A rocking link at the back of a prosthetic knee needs a pivot pin through the shank's frame.

- Frame: two 7 mm walls, 56 mm over their outer faces, each with a reamed 8 mm hole.
- Link: centred between the walls, with two 8 mm bushes whose sleeves lie 12.4 to 19.9 mm either side of the middle. It rocks through about 30 degrees.
- Load: up to 5.4 kN across the pin, shared by the two bushes.
- The pin goes in from the outer side, where a circuit board stands 6 mm off the frame; keep 4 mm of that free.
- It must not wander sideways, and must come out for service without a press.
- Dry indoor use, 10 a year.

Each bush loads the pin with 2.7 kN, and from the middle of a bush to the middle of the wall is about 8.3 mm. That makes 22 N m, or some 450 MPa in a 7.96 mm pin. Plain steel would be marginal, so I turn it from 42CrMo4 and nickel-plate it against rust.

The 0.04 mm of play lets it slide in by hand. A head 11 mm across and only 1 mm thick stops it on the outer side and leaves 5 mm under the board. On the other side the pin stands 2.2 mm out of the frame, with a groove of 6 mm diameter for an E-clip. The groove starts 0.1 mm beyond the frame's face, so it lies outside the loaded length, and the clip comes off with a screwdriver.

The model, in CadQuery:

```python
"""Rear axle, along z: its head bears on the frame's outer side at z = 0, and the middle between the walls is at z = 28."""

import cadquery as cq

PIN_D = 8
PLAY = 0.04
LEAD_IN = 0.4
FRAME_HALF = 28
AXLE_HEAD_D, AXLE_HEAD_T, AXLE_TAIL, CLIP_GROOVE_D, CLIP_T = 11, 1, 2.2, 6, 0.7

CLIP_GROOVE_Z = 2 * FRAME_HALF + 0.1

head = cq.Workplane("XY").circle(AXLE_HEAD_D / 2).extrude(-AXLE_HEAD_T).faces("<Z").edges().chamfer(0.3)
pin = (
    cq.Workplane("XY")
    .circle((PIN_D - PLAY) / 2)
    .extrude(2 * FRAME_HALF + AXLE_TAIL)
    .faces(">Z")
    .edges()
    .chamfer(LEAD_IN)
)
clip_groove = (
    cq.Workplane("XY", origin=(0, 0, CLIP_GROOVE_Z))
    .circle(PIN_D / 2)
    .circle(CLIP_GROOVE_D / 2)
    .extrude(CLIP_T + 0.05)
)

axle = head.union(pin).cut(clip_groove)

result = axle
```
